A drone's folding propeller needs a top plate that keeps two blades on their pivot posts. From the rotor's axis, the hub below offers a flat boss 42 mm across and two 7.95 mm posts at ±33 mm, all level, with four M3 screws on a 31 mm circle at 45° to the posts' line and an M4 screw in each post. At 3,900 rpm each 46 g blade pulls outward with 1.4 kN and lifts with 70 N at 235 mm from its post, tilting on washers that bear 8 mm above and 9 mm below from the post's axis, while a spring adds 131 N; the blades swing 108° either way, it flies in rain, and 400 plates are wanted a year.

The blade's lift decides this plate. Taken about the lower washer's inboard edge, 70 N x 244 mm / 17 mm pushes up with about 1,000 N, 8 mm outboard of the post's axis. Through the countersunk hole, a plate 22 mm wide and 4 mm thick then sees about 200 MPa, ignoring the relief from the outward pull. 6061 yields near 275 MPa, so I use 7075-T6, at about 500.

The outward pull matters less. Even all 1.4 kN on the net 65 mm² gives 22 MPa.

The outline is an 88 x 22 mm bar with a 42 mm disc over the boss, blended by 8 mm radii. The flat underside seats on boss and posts together, which fixes the springs' height. 90° countersinks keep all six heads flush. There is a 20 mm hole in the middle.

Outline, holes and countersinks are milled from one side.

CAD program (build123d, mm):

```python
"""Propeller cap."""

import math
from build123d import *

Z = Vector(0, 0, 1)
CUT = Mode.SUBTRACT
CLEAR = {3: 3.4, 4: 4.5}  # clearance holes
SEAT_D = 42
HEAD_D = 20
HUB_PCD = 31
YOKE_L = 88
YOKE_W = 22
YOKE_CAP_T = 4
BLADE_BOLT = 33


def pegs(points, way, d, length, mode=Mode.ADD):
    """Round bosses that start at the points and run along way."""
    add([Solid.make_cylinder(d / 2, length, Plane(Vector(p), z_dir=way)) for p in points], mode=mode)


def holes(points, way, d, depth):
    pegs(points, way, d, depth, CUT)


def prism(sketch, start, end, mode=Mode.ADD, on=Plane.XY):
    extrude(on.offset(start) * sketch, end - start, dir=on.z_dir, mode=mode)


def level(points, z):
    return [(x, y, z) for x, y in points]


def polar(r, angle, across=0):
    c, s = math.cos(math.radians(angle)), math.sin(math.radians(angle))
    return r * c - across * s, r * s + across * c


def circle_of(r, count, start=0, at=(0, 0)):
    return [(at[0] + x, at[1] + y) for x, y in (polar(r, start + k * 360 / count) for k in range(count))]


PROP_SCREWS = circle_of(HUB_PCD / 2, 4, 45)
BLADE_BOLTS = [(BLADE_BOLT, 0), (-BLADE_BOLT, 0)]


def yoke_outline():
    with BuildSketch() as flat:
        Circle(SEAT_D / 2)
        SlotOverall(YOKE_L, YOKE_W)
        fillet([v for v in flat.vertices() if abs(math.hypot(v.X, v.Y) - SEAT_D / 2) < 0.01], 8)
    return flat.sketch


with BuildPart() as cap:
    prism(yoke_outline(), 0, YOKE_CAP_T)
    holes([(0, 0, 0)], Z, HEAD_D, YOKE_CAP_T)
    for m, points in ((3, PROP_SCREWS), (4, BLADE_BOLTS)):
        with Locations(*level(points, YOKE_CAP_T)):
            CounterSinkHole(CLEAR[m] / 2, 1.12 * m, counter_sink_angle=90)  # ISO 10642

result = cap.part
```
